Background: this cover closes the oil-filled gearbox at a robot's shoulder and carries the motor. Datum: output axis on the joint face, z outward, x toward the intermediate shaft, in mm.

- Case: M10 threads at (-122, 0), (-86, ±86), (0, ±122), (67, ±114), (159, ±96), (220, ±72), 23 deep. 8 mm pins at (-29, ±121): the upper a round dowel, the lower a diamond pin.
- Output bearing: 80 outside, z 20 to 40, cage room behind; 8 kN axial preload. Shaft end at z 52.
- Intermediate bearing cup: 48 outside, floor at z 35, centre (114.75, -0.2), turned from outside to set the mesh; 3 kN radial.
- Gear on that shaft: 173.4 across, up to z 10.
- Motor: 5.8 kg, axis (207.75, 0), face z 34, pilot 80, four M6 on a 100 circle; must slide 0.5 each way.
- Hub screws: three M8x12 on a 148 circle at 60, 180 and 300 deg, heads seated at z 64; fitted on the second gearbox only.
- Up is (-1, -1). A second gearbox has the same interfaces with up at (-1, 1).
- 1,000 a year for each.

The two covers differ only in which side is up, so I give the casting two oil bosses and drill the upper one. Both have the three M8 threads in the hub, though only the second gearbox uses them. One pattern then makes 2,000 castings a year. Cast iron is stiff around the bearings and casts well in sand.

The roof is 9 mm thick, with local bosses for the bearings and the motor. The screws sit in notches that are cast open to the rim, so no heavy boss is left to shrink. Each head has 15 mm of iron under it, and a 35 mm screw reaches 20 mm into the case.

The output bearing's bore has a 4 mm deep relief behind its shoulder for the cage. A 37 mm opening gives access to the intermediate cup, and a 40 mm recess at its mouth takes a sealing cap afterwards.

The motor's pilot hole is 81 mm, which lets the 80 mm pilot slide 0.5 mm each way to set the first mesh. A shallow recess around it holds an O-ring. The joint face, bores and motor seat are machined.

The part in CadQuery (millimetres):

```python
"""Right gear cover. Levels count from the gearbox's own origin: the joint face, z = 0 in the brief, lies at z = 138 here."""

import math
import cadquery as cq

LEAD_IN = 0.6
STOCK = 3  # on machined faces of castings
COARSE = {6: 1, 8: 1.25}
TAP_DRILL = {6: 5, 8: 6.8}
CLEAR = {10: 11}
B32010, NJ203 = (50, 80, 20), (17, 40, 12)
CAGE_BORE, CAGE_ROOM = 73, 4  # behind the cup of a tapered roller bearing
O_RING_ROOM = 6
O_RING_DEPTH = 1.15
MAIN_WHEEL, MAIN_PINION = (1.5, 138, -0.3), (1.5, 15, 0.3)
FIRST_WHEEL, MOTOR_PINION = (1, 172, -0.3), (1, 14, 0.3)
MOTOR_SLIDE = 0.5  # each way, in the pilot's bore and the flange's holes


def centres(a, b):
    return a[0] * (a[1] + b[1]) / 2


def polar(radius, angle, about=(0, 0)):
    return about[0] + radius * math.cos(math.radians(angle)), about[1] + radius * math.sin(math.radians(angle))


def circle(diameter, count, start=0, about=(0, 0)):
    return [polar(diameter / 2, start + 360 * k / count, about) for k in range(count)]


def paired(*points):
    return [(u, side * v) for u, v in points for side in (1, -1)]


AXIS = (0, 0)
LAY = (centres(MAIN_WHEEL, MAIN_PINION), 0)
MOTOR = polar(centres(FIRST_WHEEL, MOTOR_PINION), 0, LAY)
OUTER_AT = 158
FIRST_TO = 148
LAY_OUTER_AT = 156
CUP_D, CUP_FLOOR, CUP_RELIEF, CUP_THROW = 48, 3, (30, 2), 0.2  # 30 degrees of an eccentric cup move its shaft 0.1
CUP = (LAY[0], -CUP_THROW)
CUP_BACK = CUP_FLOOR + CUP_RELIEF[1]
CUP_OUTER_AT = LAY_OUTER_AT + NJ203[2] + CUP_BACK
LAY_BOSS = 31
CASE_R = 137
JOINT = 138
CASE_CORNER, CASE_NOSE_R = (209, 68, 30), 70
COVER_TOP, COVER_HUB, COVER_CAP, COVER_SEAT, COVER_BOSS, MOTOR_SEAT = 170, 203, 190, 153, 155, 172
COVER_SCREWS = [(-122, 0), *paired((-86, 86), (0, 122), (67, 114), (159, 96), (220, 72))]
COVER_DOWELS = paired((-29, 121))
COVER_NOTCH, COVER_NOTCH_WAYS, DOWEL_NOTCH, DOWEL_SEAT = 29, [180, *(side * a for a in (135, 90, 82, 75, 45) for side in (1, -1))], 20, COVER_SEAT + 4  # each opens to the rim
HUB_EARS = circle(148, 3, 60)
OIL_PLUG, PLUG_THREAD = (-40, 90), (20, 1.5)  # the long-life oil is filled and drawn off through the same plug
MAIN_MOTOR = 92
MAIN_PILOT = 80
MAIN_CIRCLE = 100
DOWEL = (8, 20)


def hull(*circles):
    """A band round circles (x, y, radius), given anticlockwise."""
    following = circles[1:] + circles[:1]
    normals = [math.degrees(math.atan2(b[1] - a[1], b[0] - a[0]) - math.acos((a[2] - b[2]) / math.dist(a[:2], b[:2]))) for a, b in zip(circles, following)]
    sketch = cq.Workplane("XY").moveTo(*polar(circles[0][2], normals[-1], circles[0]))
    for k, (a, b) in enumerate(zip(circles, following)):
        sweep = (normals[k] - normals[k - 1]) % 360
        sketch = (
            sketch
            .threePointArc(polar(a[2], normals[k - 1] + sweep / 2, a), polar(a[2], normals[k], a))
            .lineTo(*polar(b[2], normals[k], b))
        )
    return sketch.close()


def rounded(width, height, radius, at=AXIS):
    u, v = width / 2 - radius, height / 2 - radius
    return hull(*[(at[0] + x * u, at[1] + y * v, radius) for x, y in ((-1, -1), (1, -1), (1, 1), (-1, 1))])


def prism(sketch, start, end, draft=0, edge=0):
    """An extrusion between two levels that narrows by its draft; edge rounds its far rim."""
    body = sketch.extrude(end - start, taper=draft)
    if edge:
        body = body.faces(">Z" if end > start else "<Z").edges().fillet(edge)
    return body.translate((0, 0, start))


def bosses(points, radius, start, end, draft, edge=0):
    """Round bosses with this radius at their end."""
    root = radius + abs(end - start) * math.tan(math.radians(draft))
    return prism(cq.Workplane("XY").pushPoints(points).circle(root), start, end, draft, edge)


def bore(points, start, *steps, edge=LEAD_IN):
    """Stepped holes: (diameter, down to level) from start, with a lead-in wherever a chamfer mill has room."""
    way = math.copysign(1, steps[-1][1] - start)
    profile, depth, wider = [(0, start)], start, math.inf
    for d, level in steps:
        lead = edge if wider - d >= 12 else 0
        profile += [(d / 2 + lead, depth), (d / 2, depth + way * lead)] if lead else [(d / 2, depth)]
        depth, wider = level, d
        profile.append((d / 2, depth))
    profile.append((0, depth))
    cutter = cq.Workplane("XZ").polyline(profile).close().revolve(360, (0, 0, 0), (0, 1, 0)).val()
    return cq.Workplane("XY").pushPoints(points).eachpoint(lambda loc: cutter.moved(loc))


def holes(points, start, *steps):
    return bore(points, start, *steps, edge=0)


def tapped(points, size, start, end):
    """Blind threads; the drill goes on for two and a half pitches."""
    return holes(points, start, (size, end), (TAP_DRILL[size], end + math.copysign(2.5 * COARSE[size], end - start)))


def case_outline(inset=0):
    u, v, r = CASE_CORNER
    return hull((*AXIS, CASE_R - inset), (*LAY, 120 - inset), (u, -v, r - inset), (*MOTOR, CASE_NOSE_R - inset), (u, v, r - inset), (*LAY, 120 - inset))


def cover_room():
    roof = COVER_TOP - 9
    room = prism(case_outline(9), JOINT - STOCK, roof, 3, 13)
    room = room.cut(bosses(COVER_SCREWS, 11.5, roof + 1, JOINT - STOCK - 1, 20))
    for x, y in COVER_DOWELS:
        room = room.cut(prism(hull((x, y, 16), (-6, y, 16)), roof + 1, JOINT - STOCK - 1, 15))
    return (
        room
        .cut(bosses([AXIS], 50, roof, COVER_BOSS, 20))
        .cut(bosses([LAY], LAY_BOSS, roof, COVER_BOSS, 20))
        .cut(bosses(circle(MAIN_CIRCLE, 4, 45, MOTOR), 8, roof, FIRST_TO + 3, 15))
        .union(bosses([AXIS], 29, COVER_BOSS - 1, COVER_HUB - 8, 3, 3))
    )


def cast_gear_cover():
    # hub, with its blend and raised face
    hub = (
        cq.Workplane("XZ")
        .polyline([(0, COVER_TOP - 1), (86, COVER_TOP - 1), (72.5, COVER_TOP + 1), (68, COVER_HUB - 2), (60, COVER_HUB - 2), (59, COVER_HUB), (0, COVER_HUB)])
        .close()
        .revolve(360, (0, 0, 0), (0, 1, 0))
    )
    hub = hub.edges(cq.selectors.RadiusNthSelector(3)).fillet(6)
    hub = hub.edges(cq.selectors.RadiusNthSelector(2)).fillet(4)
    cover = (
        prism(case_outline(), JOINT - STOCK, COVER_TOP, 2, 22)
        .union(hub)
        .union(bosses(HUB_EARS, 10, COVER_TOP - 1, COVER_HUB - 1, 5, 2))
        .union(bosses([LAY], 34, COVER_TOP - 1, COVER_CAP, 8, 5))
        .union(bosses(paired(OIL_PLUG), 18, COVER_TOP - 6, MOTOR_SEAT + 2, 12, 2))
        .union(prism(rounded(MAIN_MOTOR + 6, MAIN_MOTOR + 6, 20, MOTOR), COVER_TOP - 8, MOTOR_SEAT + STOCK, 5))
        .cut(cover_room())
    )
    for notch in screw_notches(COVER_NOTCH / 2 - 2):  # cast in, so that no heavy boss is left to shrink
        cover = cover.cut(prism(notch, COVER_TOP + 1, COVER_SEAT + 2, 3, 3))
    return cover


def screw_notches(radius=COVER_NOTCH / 2):
    return [hull((*p, radius), (*polar(20, way, p), radius)) for p, way in zip(COVER_SCREWS, COVER_NOTCH_WAYS)]


def dowel_notches(radius=DOWEL_NOTCH / 2):
    """Each runs into the notch of the screw beside it."""
    return [hull(*[(u, v, radius) for u, v in ((x, y), (0, y), (0, y + side * 16), (x - 4, y + side * 14))[::side]]) for (x, y), side in zip(COVER_DOWELS, (1, -1))]


side = -1

part = (
    cast_gear_cover()
    .cut(prism(cq.Workplane("XY").circle(700), JOINT, JOINT - STOCK))
    .cut(prism(rounded(MAIN_MOTOR + 8, MAIN_MOTOR + 8, 20, MOTOR), MOTOR_SEAT, MOTOR_SEAT + 2 * STOCK))
    .cut(bore([AXIS], COVER_BOSS, (B32010[1], OUTER_AT + B32010[2]), (CAGE_BORE, OUTER_AT + B32010[2] + CAGE_ROOM)))
    .cut(bore([CUP], COVER_BOSS, (CUP_D, CUP_OUTER_AT), (37, COVER_CAP)))
    .cut(bore([CUP], COVER_CAP, (NJ203[1], COVER_CAP - 9)))
    .cut(bore([MOTOR], MOTOR_SEAT, (MAIN_PILOT + 2 * MOTOR_SLIDE, MOTOR_SEAT - 4), (30, FIRST_TO)))
    .cut(holes([MOTOR], MOTOR_SEAT, (MAIN_PILOT + O_RING_ROOM, MOTOR_SEAT - O_RING_DEPTH)))
    .cut(tapped(circle(MAIN_CIRCLE, 4, 45, MOTOR), 6, MOTOR_SEAT, MOTOR_SEAT - 12))
)
for notches, seat in ((screw_notches(), COVER_SEAT), (dowel_notches(), DOWEL_SEAT)):
    for notch in notches:
        part = part.cut(prism(notch, seat, MOTOR_SEAT + 2))
part = (
    part
    .cut(holes(COVER_SCREWS, COVER_SEAT, (CLEAR[10], JOINT)))
    .cut(holes(COVER_DOWELS, DOWEL_SEAT, (DOWEL[0], JOINT)))
    .cut(holes([(OIL_PLUG[0], side * OIL_PLUG[1])], MOTOR_SEAT + 2, (30, COVER_TOP), (PLUG_THREAD[0], FIRST_TO)))
    .cut(tapped(HUB_EARS, 8, COVER_HUB - 1, COVER_HUB - 17))
)

result = part
```
